The moving end of a cable chain is towed along a garden bed by the foot plate of a rolling gantry, and this part links the two. With the foot plate's outer face and the top of the bed's wall as datums, the chain is 37 mm wide, its underside lies level with the wall's top, and its two M5 holes are 15 and 35 mm out; the plate offers two M5 threads 20 mm apart, 17 mm up, and has an axle's screw head 28 mm to one side of their middle. A timber ledge passes 15 mm below the wall's top, and a snagged chain can pull with 120 N along the bed, in wet and grit; one per machine, 1,000 a year.

An angle does this with one bend. The flat leg lies under the chain, and the other leg turns up against the foot plate, because the ledge leaves no room below.

It is laser-cut from 3 mm 5052-H32, which bends well at an inner radius of 4 mm, then tumbled and anodised. The flat leg reaches 47 mm, 12 mm past the outer hole. The upright ends 26 mm above the chain's underside. A width of 36 mm leaves about 5 mm to the axle's screw head.

A snag of 120 N acts about 25 mm from the plate, which is 3 N m. The two upright screws, 20 mm apart, take that as 150 N each, little for M5. Chain screws go in from above with locknuts below. A 12 mm screw ends 10.5 mm under the wall's top, 4.5 mm clear of the ledge.

The model, in FreeCAD:

```python
"""X chain mount."""

import math

import FreeCAD as App
import Part
from FreeCAD import Vector

LOW_LEDGE_TOP = -88
CELL = 20
PLATE = 5
SHEET = 3
BLOCK = 12
SHEET_R = 4
M5_CLEAR = 5.5
FOOT_X = CELL / 2 + BLOCK  # the plate's inner face, 2.5 outside the wet wall: room for it to cup and bow
CHAIN_H = 20
CHAIN_HOLES = 20
X_CHAIN_X = 52
X_CHAIN_R = 44
X_CHAIN_LOW = LOW_LEDGE_TOP + CHAIN_H / 2
X_MOUNT_Z = X_CHAIN_LOW + 2 * X_CHAIN_R - CHAIN_H / 2
MOUNT_W, X_MOUNT_REACH, X_MOUNT_UP, X_MOUNT_SCREWS_Z = 36, 47, 26, 17
PX = Vector(1, 0, 0)
PZ = Vector(0, 0, 1)


def row(middle, count, pitch=CELL):
    return [middle + (k - (count - 1) / 2) * pitch for k in range(count)]


def bent_angle(leg_x, leg_z, width, thickness, radius):
    """Sheet bent once: the outer faces are z = 0 and x = 0, the legs run along +x and +z."""
    def point(x, z):
        return Vector(x, -width / 2, z)

    bend = radius + thickness  # the outer radius, and the bend's centre in x and z
    outer_mid = bend - bend * math.sqrt(0.5)
    inner_mid = bend - radius * math.sqrt(0.5)
    section = Part.Wire([
        Part.LineSegment(point(bend, 0), point(leg_x, 0)).toShape(),
        Part.LineSegment(point(leg_x, 0), point(leg_x, thickness)).toShape(),
        Part.LineSegment(point(leg_x, thickness), point(bend, thickness)).toShape(),
        Part.Arc(point(bend, thickness), point(inner_mid, inner_mid), point(thickness, bend)).toShape(),
        Part.LineSegment(point(thickness, bend), point(thickness, leg_z)).toShape(),
        Part.LineSegment(point(thickness, leg_z), point(0, leg_z)).toShape(),
        Part.LineSegment(point(0, leg_z), point(0, bend)).toShape(),
        Part.Arc(point(0, bend), point(outer_mid, outer_mid), point(bend, 0)).toShape(),
    ])
    angle = Part.Face(section).extrude(Vector(0, width, 0))

    # the free corners of both legs
    corners = []
    for e in angle.Edges:
        c = e.CenterOfMass
        at_side = abs(abs(c.y) - width / 2) < 1e-3
        at_end = abs(c.x - leg_x) < 1e-3 or abs(c.z - leg_z) < 1e-3
        if at_side and at_end:
            corners.append(e)
    return angle.makeFillet(SHEET, corners)


def make_x_chain_mount():
    """The foot plate's outer face is x = 0; the wall's top is z = 3, level with the flat leg's upper face.
    FOOT_X and X_CHAIN_X are measured from the middle of the gantry's column."""
    mount = bent_angle(X_MOUNT_REACH, X_MOUNT_UP + SHEET, MOUNT_W, SHEET, SHEET_R)
    holes = [Part.makeCylinder(M5_CLEAR / 2, SHEET + 2, Vector(x - FOOT_X - PLATE, 0, -1), PZ)
             for x in row(X_CHAIN_X, 2, CHAIN_HOLES)]
    holes += [Part.makeCylinder(M5_CLEAR / 2, SHEET + 2, Vector(-1, y, X_MOUNT_SCREWS_Z - X_MOUNT_Z + SHEET), PX)
              for y in row(0, 2)]
    return mount.cut(holes)


result = make_x_chain_mount()
Part.show(result)
```
